Design the front half of a robot's forearm. It joins the forearm tube to the wrist unit and houses two motors, 300 a year. x runs forward from the tube's end face; y and z start at the roll axis.

**Tube, x = 0:** M6 screws at (−58, ±31), (−79, ±24), (55, 0); 5 mm pins at (8, ±41). A 50 mm conduit enters on the axis and ends at x = 52. The motors' leads come through the tube's 70 mm bore, beside the conduit, to a cable clamp at y = −80 to −60, z = ±12. Its bracket, 4 mm thick, is screwed to the tube's end face and runs forward at y = −84 to −80; both reach x = 108.

**Wrist, x = 289:** M5 threads at (−13, 0 and ±19), (−82.5, ±8); 4 mm pins at (−21, ±13). Two 40 mm square motors reach back 144 mm, centred at (−51.5, 20.25) and (−54, −20.25). Their plugs face −y and are fitted last.

The scanner's lead goes on from the conduit along +y. The motors need IP54. Loads: 10 kg at x = 655, the wrist unit's own weight of about 8 kg at x = 370, and 162 N m of twist. Stay within z = ±50, y = −102 to 66.

Motors and lead want separate rooms. I cast a closed bay on the −y side and a tunnel on the +y side, with a dividing wall about 6 mm thick. A bulkhead near the rear has a 56 mm hole, so that a grommet can seal round the conduit. Beside the motors' front half the tunnel side is cut away, which leaves the lead free to follow the wrist.

A356 in sand suits 300 a year and these cored rooms. Top and bottom walls are 4.5 mm and clear the motors by 3.25 mm. Bending is slight: 2.5 × 93 N m, from payload and wrist unit, over two 270 mm² walls 91 mm apart gives about 9.5 MPa, with 2.5 as the factor for acceleration.

A 90 by 61 mm window in the side reaches the plugs. A 127 by 72 mm cover on a foam gasket shuts it, held by four M4 screws in blind threads. The wrist's screws are driven from behind, two through the bay and three through the tunnel, where a rib takes them. The window weakens the box in twist, so that is what I would test first. Both end faces are milled and reamed for their pins.

The part in FreeCAD (millimetres):

```python
"""Forearm body. Here the tube's end face, the brief's x = 0, lies at x = 585; y and z are the brief's."""

import math
import FreeCAD as App
import Part
from FreeCAD import Vector

STOCK = 3  # on machined faces of castings
DRAFT = math.tan(math.radians(1.2))
LEAD = 0.5  # lead-in chamfers
DRILL_POINT = math.tan(math.radians(20))
PITCH = {3: 0.5, 4: 0.7, 5: 0.8, 6: 1, 8: 1.25, 10: 1.5, 12: 1.75, 16: 1.5, 58: 1}
CORE_DRILL = {3: 2.5, 4: 3.3, 5: 4.2, 6: 5, 8: 6.8, 10: 8.5, 12: 10.2, 16: 14.5, 58: 57}
CLEAR = {3: 3.4, 4: 4.5, 5: 5.5, 6: 6.6, 8: 9, 10: 11}
WAYS = {"+X": Vector(1, 0, 0), "-X": Vector(-1, 0, 0), "+Y": Vector(0, 1, 0), "-Y": Vector(0, -1, 0), "+Z": Vector(0, 0, 1), "-Z": Vector(0, 0, -1)}
CENTRE = (0, 0)


def spot(way, level, about=CENTRE):
    u, v = about[0], about[1]
    return {"X": Vector(level, u, v), "Y": Vector(u, level, v), "Z": Vector(u, v, level)}[way[-1]]


def on(way, level, about=CENTRE):
    """A place on a face: its z along way, its x along the face's first coordinate."""
    x, z = spot(way, 0, (1, 0)), WAYS[way]
    return App.Placement(spot(way, level, about), App.Rotation(x, z.cross(x), z, "ZXY"))


def grid(us, vs):
    return [(u, v) for u in us for v in vs]


def oblong(u0, u1, v0, v1, r=0):
    return [(u0, v0, r), (u1, v0, r), (u1, v1, r), (u0, v1, r)]


def both_sides(half):
    """An outline that is symmetric about its first axis, from its upper half."""
    return [*half, *[(c[0], -c[1], *c[2:]) for c in half[::-1] if c[1]]]


def corner_ways(corners):
    """Each corner with its radius and the unit ways to the corners before and after it."""
    points = [Vector(c[0], c[1], 0) for c in corners]
    for k, c in enumerate(corners):
        back = (points[k - 1] - points[k]).normalize()
        ahead = (points[(k + 1) % len(points)] - points[k]).normalize()
        yield points[k], c[2] if len(c) > 2 else 0, back, ahead


def outline(corners, way, level):
    """A wire from corners (u, v) or (u, v, radius)."""
    turns = []
    for point, r, back, ahead in corner_ways(corners):
        if r:
            half = math.acos(max(-1, min(1, back.dot(ahead)))) / 2
            run = r / math.tan(half)
            middle = point + (back + ahead).normalize() * (r / math.sin(half) - r)
            turns.append((point + back * run, middle, point + ahead * run))
        else:
            turns.append((point, None, point))
    edges = []
    for (start, middle, end), following in zip(turns, turns[1:] + turns[:1]):
        if middle is not None:
            edges.append(Part.Arc(spot(way, level, start), spot(way, level, middle), spot(way, level, end)).toShape())
        if (following[0] - end).Length > 1e-6:
            edges.append(Part.makeLine(spot(way, level, end), spot(way, level, following[0])))
    return Part.Wire(edges)


def inset(corners, by):
    """The same outline, smaller all round."""
    sense = math.copysign(1, sum(a[0] * b[1] - a[1] * b[0] for a, b in zip(corners, corners[1:] + corners[:1])))
    out = []
    for point, r, back, ahead in corner_ways(corners):
        first, second = Vector(back.y, -back.x, 0) * sense, Vector(-ahead.y, ahead.x, 0) * sense
        moved = point + (first + second) * (by / (1 + first.dot(second)))
        convex = math.copysign(1, ahead.cross(back).z * sense)
        out.append((moved.x, moved.y, max(r - by * convex, 0.5) if r else 0))
    return out


def turned(profile, at):
    """A round body, to be added to a piece or cut from it."""
    body = Part.Face(outline(profile, "Y", 0)).revolve(Vector(0, 0, 0), Vector(0, 0, 1), 360)
    body.Placement = at
    return body


def lofted(axis, rows):
    """A body through outlines: rows of (level, corners)."""
    return Part.makeLoft([outline(corners, axis, level) for level, corners in rows], True, True)


def drafted(corners, low, parting, high, edge=0):
    """A prism of a casting along z: widest at the parting, with draft both ways and the end edges rounded."""
    body = lofted("Z", [(level, inset(corners, DRAFT * abs(level - parting))) for level in (low, parting, high)])
    if edge:
        for end in (min, max):
            face = end(body.Faces, key=lambda f: f.CenterOfMass.z)
            body = body.makeFillet(edge, face.Edges)
    return body


def prism(axis, corners, low, high):
    return Part.Face(outline(corners, axis, low)).extrude(WAYS["+" + axis] * (high - low))


def flat(way, level, corners, height=8):
    """A milled face or pocket, reached from way: all within corners is taken away down to level."""
    return [Part.Face(outline(corners, way, level)).extrude(WAYS[way] * height)]


def bore(way, level, about, steps):
    """A stepped bore: steps of (d, depth from the mouth) or (d, depth, lead-in)."""
    profile, top = [(0, 0)], 0
    for d, depth, *lead in steps:
        profile += [(d / 2 + lead[0], -top), (d / 2, -top - lead[0])] if lead else [(d / 2, -top)]
        profile.append((d / 2, -depth))
        top = depth
    return [turned(profile + [(0, -top)], on(way, level, about))]


def holes(way, level, spots, d, depth, kind="drill"):
    """A pattern of holes. kind: drill, ream or tap (blind)."""
    r = d / 2
    profile = [(0, 0), (r, 0), (r, -depth)]
    if kind == "tap":
        core = CORE_DRILL[d] / 2
        profile += [(core, -depth), (core, -depth - 2 * PITCH[d])]
    if kind == "ream":
        profile += [(r - 0.1, -depth), (r - 0.1, -depth - 0.55)]
    point = profile[-1][0] * DRILL_POINT
    return [turned(profile + [(0, profile[-1][1] - point)], on(way, level, about)) for about in spots]


PORT_D = 56
ARM_HALF = 48  # half height of the forearm
TUBE_END = 585
TUBE_BORE = 70
BODY_REAR_SIDE = -92
TUBE_BOLTS = grid((-58,), (-31, 31)) + grid((-79,), (-24, 24)) + [(55, 0)]
TUBE_DOWELS, TUBE_DOWEL_DEEP = grid((8,), (-41, 41)), 9  # the pins are pressed home in the tube
SIDE, INNER_SIDE, HOOD_END = -99, -19, 803
RIB_SIDE, RIB_HALF, BAY_HALF = -6, 33, 43.5  # the rib takes the screws of the wrist, which are driven from behind, through bulkhead and tunnel
PLATE_REAR = 874
SIDE_COVER_SEAT, SIDE_STEP, WINDOW_END = -96, 717, 854
SIDE_COVER_ENDS, SIDE_COVER_HALF, SIDE_WINDOW = (745, 872), 36, oblong(764, WINDOW_END, -30.5, 30.5, 4.5)  # the motors' plugs lie in this window
BULKHEAD, BULKHEAD_THICK, BAY_INNER, BAY_NECK = 626, 8, -26, -36
STEP_BOLTS = grid((-13,), (-19, 0, 19))
BAY_BOLTS = grid((-82.5,), (-8, 8))
CASE_DOWELS = grid((-21,), (-13, 13))
SIDE_COVER_BOLTS = grid((754, 863), (-13, 13))
BODY_ROWS = [(TUBE_END - 2 * STOCK, BODY_REAR_SIDE, -78, 20, 63, 10), (680, -99, -85, 24, 56, 19), (HOOD_END, -99, -85, 32, 46, 32), (PLATE_REAR + 2 * STOCK, -99, -85, 32, 46, 32)]  # x, right side and edge, left edge, side and its half height
BODY_CUTS = [
    flat("-X", TUBE_END, oblong(-100, 70, -55, 55)),
    holes("-X", TUBE_END, TUBE_BOLTS, 6, 17, "tap"),
    holes("-X", TUBE_END, TUBE_DOWELS, 5, TUBE_DOWEL_DEEP, "ream"),
    bore("-X", BULKHEAD - STOCK, CENTRE, [(PORT_D + 6, STOCK), (PORT_D, STOCK + BULKHEAD_THICK + 1, LEAD)]),
    flat("+X", PLATE_REAR, oblong(-105, 0, -55, 55)),
    holes("+X", PLATE_REAR, BAY_BOLTS + STEP_BOLTS, CLEAR[5], PLATE_REAR - WINDOW_END + 3),
    holes("+X", PLATE_REAR, CASE_DOWELS, 4, 8, "ream"),
    flat("-Y", SIDE_COVER_SEAT, oblong(SIDE_STEP, 900, -40, 40)),
    flat("-Y", -75, SIDE_WINDOW, 22),
    flat("+Y", INNER_SIDE + 0.5, oblong(832, WINDOW_END, -45, 45), 14),
    holes("-Y", SIDE_COVER_SEAT, SIDE_COVER_BOLTS, 4, 7, "tap"),
]


def body_section(right, right_edge, left_edge, left, left_high):
    return both_sides([(left + DRAFT * left_high, 0), (left, left_high, 4), (left_edge, ARM_HALF, 4), (right_edge, ARM_HALF, 5), (right, 22, 5), (right - DRAFT * 22, 0)])


def roof(low, high, reach=60):
    """Two ends with draft from a parting through the middle: corners (along, pull)."""
    lean = DRAFT * reach
    return [(low + lean, -reach), (high - lean, -reach), (high, 0), (high - lean, reach), (low + lean, reach), (low, 0)]


def forearm_body_skin():
    mouth = oblong(HOOD_END, 920, INNER_SIDE, 80, 4)
    skin = lofted("X", [(x, body_section(*sizes)) for x, *sizes in BODY_ROWS])
    skin = skin.fuse(drafted(oblong(SIDE_COVER_ENDS[0] - 1, PLATE_REAR + STOCK, SIDE_COVER_SEAT - STOCK, -85, 1.5), -SIDE_COVER_HALF - 0.5, 0, SIDE_COVER_HALF + 0.5))  # pad of the side cover
    skin = skin.common(prism("Y", roof(BODY_ROWS[0][0] + 1, BODY_ROWS[-1][0] - 1), -110, 80))
    skin = skin.cut(lofted("Z", [(-50, inset(mouth, -1)), (0, mouth), (50, inset(mouth, -1))]))
    return skin.fuse(drafted(oblong(WINDOW_END - STOCK, PLATE_REAR + STOCK, INNER_SIDE - 5, RIB_SIDE, 3), -RIB_HALF, 0, RIB_HALF, 2))


def forearm_body_core():
    def bay(inner, side):
        return both_sides([(inner, BAY_HALF, 4), (side + 12, BAY_HALF, 4), (side, 20, 4)])

    def tunnel(edge, side, high, inner=INNER_SIDE - 1):
        return both_sides([(side, high, 4), (edge, 42, 4), (inner, 42, 4)])

    rear, front = BULKHEAD - STOCK, BULKHEAD + BULKHEAD_THICK
    core = lofted("X", [(610, bay(BAY_NECK, -87)), (645, bay(BAY_NECK, -89)), (680, bay(BAY_INNER, -91)), (WINDOW_END - 2, bay(BAY_INNER, -91))])
    core = core.cut(prism("Y", oblong(SIDE_COVER_ENDS[0], SIDE_WINDOW[0][0] + 2, -20, 20, 5), SIDE, -85))  # leaves a boss for the cover's blind threads
    for room in (
        prism("X", oblong(-87.5, -70, -13, 13, 5), SIDE_COVER_ENDS[0] - 5, SIDE_WINDOW[0][0] + 7),  # way for the wrist's outer screws and their driver
        prism("X", oblong(-77, -28, -BAY_HALF, BAY_HALF, 4), 840, 905),
        prism("X", tunnel(18, 52, 10, BAY_NECK - 10), 610, rear),
        lofted("X", [(front, tunnel(19, 51.5, 12)), (680, tunnel(21, 49, 17)), (HOOD_END + 2, tunnel(29, 40, 29))]),
        turned([(0, 555), (TUBE_BORE / 2, 555), (TUBE_BORE / 2, rear), (PORT_D / 2 - STOCK, rear), (PORT_D / 2 - STOCK, front), (31, front), (31, 645), (19, 680), (0, 680)], on("+X", 0)),
        prism("X", oblong(-87.5, 0, -14, 14, 4), 555, 620),
    ):
        core = core.fuse(room)
    return core


def make_forearm_body():
    body = forearm_body_skin().cut(forearm_body_core())
    for rooms in BODY_CUTS:
        body = body.cut(rooms)
    return body.removeSplitter()


result = make_forearm_body()
Part.show(result)
```
